In a small servo, one compound gear links two others that share a neighbouring axis 6.3 mm away. Design that gear. Heights in mm from the underside of its wheel.

- Driven by: 8-tooth pinion, module 0.35, 20°, profile shift +0.35, from -0.2 to 1.6. Ratio 3.5:1.
- Drives: 28-tooth wheel, module 0.35, 20°, profile shift -0.35, from 1.65 to 3.85. Ratio 3.5:1.
- Runs on a fixed 1.2 mm steel pin. Below, a boss of 2.6 mm diameter ends at 0.8, on a housing surface at -0.15. Above, the housing starts at 4.0.
- Tooth forces at stall: 6 N in, 18 N out. Speed 800 rpm.
- Greased; -10 to 60 °C; humid air.
- Yearly need: 100,000.

The 18 N on an 8-tooth pinion of module 0.35 settles the material: glass-filled nylon, PA6-GF30, injection moulded with its bore. Plain acetal would be smoother but weaker at the tooth roots.

The wheel has 28 teeth and is 1.45 mm thick. The pinion rises to 3.9 mm, which covers the driven wheel's full face and leaves 0.1 mm under the housing.

The boss stands 0.8 mm into the gear, so the wheel has a recess 2.8 mm across and 0.85 mm deep. The gear then rests on the recess's floor and its rim stays clear of the housing. A 0.6 mm web of the wheel remains there, backed by the pinion.

The bore is 1.23 mm on the 1.2 mm pin, with 0.5 mm of plastic left to the pinion's roots. Three gate marks are sunk 0.45 mm into the underside, since the housing is only 0.15 mm below.

CAD program (FreeCAD, mm):

```python
"""Second gear. Its origin is in the underside of its wheel; Z_ sizes are heights above the servo's floor, which lies 21.65 mm lower."""

import FreeCAD as App
import Part
from FreeCAD import Vector
from math import acos, atan, cos, hypot, pi, radians, sin, tan

STAGES = [  # module, pinion teeth, wheel teeth, pressure angle, profile shift, addenda of pinion and wheel, backlash
    (0.2, 9, 45, 20, 0.5, (0.85, 1.0), 0.03),
    (0.35, 8, 28, 20, 0.35, (0.9, 0.85), 0.04),
    (0.35, 8, 28, 20, 0.35, (0.9, 0.85), 0.04),
    (0.5, 8, 20, 22.5, 0.25, (0.9, 0.85), 0.05),
]
FILLET_RISE = 0.2  # of the module: a root fillet begins at least so far above the reach of the mate's tips, and never below the base circle
CENTRES = [module * (pinion + wheel) / 2 for module, pinion, wheel, *_ in STAGES]
LEAD_IN = 0.3
Z_FAR_SEAT = 22.45
PIN_D = 1.2
FUNNEL_ANGLE = 120
Z_GEAR_2 = (21.65, 23.1, 25.55)
GEAR_RECESS_D = 2.8
GEAR_BORE = 1.23  # cored by a ground pin in the insert that forms the teeth
PLAY_BELOW = 0.05
GATES, GATE_CIRCLE_R, DIMPLE_D, DIMPLE_DEPTH = 3, 2.5, 1.2, 0.45  # gate marks lie sunk in a wheel's underside


def polar(radius, angle):
    return Vector(radius * cos(angle), radius * sin(angle), 0)


def tip_radius(stage, pinion):
    module, small, large, _, shift, addenda, _ = STAGES[stage]
    return module * (small / 2 + shift + addenda[0] if pinion else large / 2 - shift + addenda[1])


def spline(points):
    curve = Part.BSplineCurve()
    curve.interpolate(points)
    return curve.toShape()


def teeth(stage, pinion, mesh_angle):
    """Involute outline of a stage's pinion or wheel, with full round roots. A pinion turns a tooth toward mesh_angle, a wheel a gap."""
    module, small, large, pressure_angle, shift, _, backlash = STAGES[stage]
    count, shift, thinned = (small, shift, backlash) if pinion else (large, -shift, 0)
    alpha, pitch, step = radians(pressure_angle), module * count / 2, 2 * pi / count
    base, tip = pitch * cos(alpha), tip_radius(stage, pinion)
    half_at_base = (module * (pi / 2 + 2 * shift * tan(alpha)) - thinned) / (2 * pitch) + tan(alpha) - alpha
    foot = max(base, CENTRES[stage] - tip_radius(stage, not pinion) + FILLET_RISE * module)
    first_roll, last_roll = tan(acos(base / foot)), tan(acos(base / tip))
    rolls = [first_roll + (last_roll - first_roll) * k / 4 for k in range(5)]
    flank = [(base * hypot(1, roll), half_at_base - roll + atan(roll)) for roll in rolls]
    # the root's arc is tangent to both flanks
    to_centre = first_roll + step / 2 - half_at_base
    root = base * (1 / cos(to_centre) - tan(to_centre) + first_roll)
    first = radians(mesh_angle) + (0 if pinion else step / 2)
    edges = []
    for middle in (first + k * step for k in range(count)):
        rising = [polar(r, middle - half) for r, half in flank]
        falling = [polar(r, middle + half) for r, half in reversed(flank)]
        next_foot = polar(foot, middle + step - flank[0][1])
        edges += [spline(rising), Part.Arc(rising[-1], polar(tip, middle), falling[0]).toShape(),
                  spline(falling), Part.Arc(falling[-1], polar(root, middle + step / 2), next_foot).toShape()]
    return Part.Face(Part.Wire(edges))


def recess_depth(heights, z_seat):
    """How far a gear is recessed for the boss that it rests on."""
    return z_seat + PLAY_BELOW - heights[0]


stage = 1
heights = Z_GEAR_2
wheel_mesh = 90
pinion_mesh = 90
recess = recess_depth(Z_GEAR_2, Z_FAR_SEAT)

bottom, wheel_top, top = heights
wheel = teeth(stage, False, wheel_mesh).extrude(Vector(0, 0, wheel_top - bottom))
pinion = teeth(stage + 1, True, pinion_mesh).extrude(Vector(0, 0, top - wheel_top))
pinion.translate(Vector(0, 0, wheel_top - bottom))
gear = wheel.fuse(pinion)

gear = gear.cut(Part.makeCylinder(GEAR_RECESS_D / 2, recess))
for k in range(GATES):
    gate = polar(GATE_CIRCLE_R, radians(90 + k * 360 / GATES))
    gear = gear.cut(Part.makeCylinder(DIMPLE_D / 2, DIMPLE_DEPTH, gate))

seat = Vector(0, 0, recess)
funnel_r = PIN_D / 2 + LEAD_IN
gear = gear.cut(Part.makeCylinder(GEAR_BORE / 2, top - bottom, seat))
gear = gear.cut(Part.makeCone(funnel_r, 0, funnel_r / tan(radians(FUNNEL_ANGLE / 2)), seat))

result = gear
Part.show(result)
```
